A basin valve comes up through a 35 mm deck hole and needs something on top to hang from. That is this part. Two go in each faucet, so 40,000 a year.

Heights are from the deck's top. The valve body has an M28x1 male thread and ends in a flat face at 4 mm; this face must settle the valve's height on any deck. Its bore is 24.5 mm, and a cartridge with a 24 mm collar has to come out upward past your part. A round cover plate screws on over it with an M50x1 female thread; the plate rests on the deck and its recess is 5 mm deep.

Splash water must not reach the hole, either along the deck or from inside the plate. The worst load is 100 N sideways, 61 mm above the deck. The fitter tightens it from above, before the plate goes on.

The nut is a flat ring, 4.8 mm high, with M50x1 outside for the plate and M28x1 inside for the body. A 0.8 mm lip at the top stops on the body's end face, so the valve always hangs at the same height. The lip's hole is 24.5 mm, which lets the cartridge out.

Each face has an O-ring groove. The lower one is 2.4 mm deep for a 40x3 ring on the deck. The upper one is 1.8 mm deep for a 32x2.5 ring; with the 0.2 mm left under the plate's recess, both are squeezed 20%. One above the other, the grooves would leave 0.6 mm of metal, so they sit side by side with 1 mm between them.

There is no height for a hexagon under the plate. Two blind holes, 3 mm wide and 1.5 mm deep, take a pin spanner.

It is turned from C360 brass tube, which suits short fine threads, grooves included, and then the two pin holes are milled with flat bottoms.

CAD program (CadQuery, mm):

```python
"""Top nut. Screwed down until its lip meets the body's top, which sets the gap under the handle. Two blind holes take a pin spanner."""

import cadquery as cq

BODY_THREAD = (28, 1)
PLATE_THREAD = (50, 1)
RELIEF_OVER = 0.3
BODY_TOP = 4
WELL_D = 24.5
TOP_GROOVE, LOW_GROOVE = (31.4, 37.4, 1.8), (39.4, 46.6, 2.4)  # O-rings 32x2.5 and 40x3: inside, outside, depth
TOP_NUT_H, TOP_NUT_RELIEF, PIN_CIRCLE, PIN_HOLE = 4.8, 1.2, 43, (3, 1.5)


def barrel(d, z0, z1):
    return cq.Workplane("XY", origin=(0, 0, z0)).circle(d / 2).extrude(z1 - z0)


def groove(root, outside, z0, z1):
    return cq.Workplane("XY", origin=(0, 0, z0)).circle(outside / 2).circle(root / 2).extrude(z1 - z0)


d = PLATE_THREAD[0]
nut = (
    barrel(d, 0, TOP_NUT_H)
    .faces("<Z").edges().chamfer(0.3)
    .faces(">Z").edges().chamfer(0.6)
    .cut(barrel(WELL_D, 0, TOP_NUT_H))
    .cut(barrel(BODY_THREAD[0], 0, BODY_TOP))
    .cut(barrel(BODY_THREAD[0] + RELIEF_OVER, BODY_TOP - TOP_NUT_RELIEF, BODY_TOP))
    .cut(groove(*TOP_GROOVE[:2], TOP_NUT_H - TOP_GROOVE[2], TOP_NUT_H))
    .cut(groove(*LOW_GROOVE[:2], 0, LOW_GROOVE[2]))
)

pins = (
    cq.Workplane("XY", origin=(0, 0, TOP_NUT_H - PIN_HOLE[1]))
    .polarArray(PIN_CIRCLE / 2, 0, 360, 2)
    .circle(PIN_HOLE[0] / 2)
    .extrude(PIN_HOLE[1])
)

result = nut.cut(pins)
```
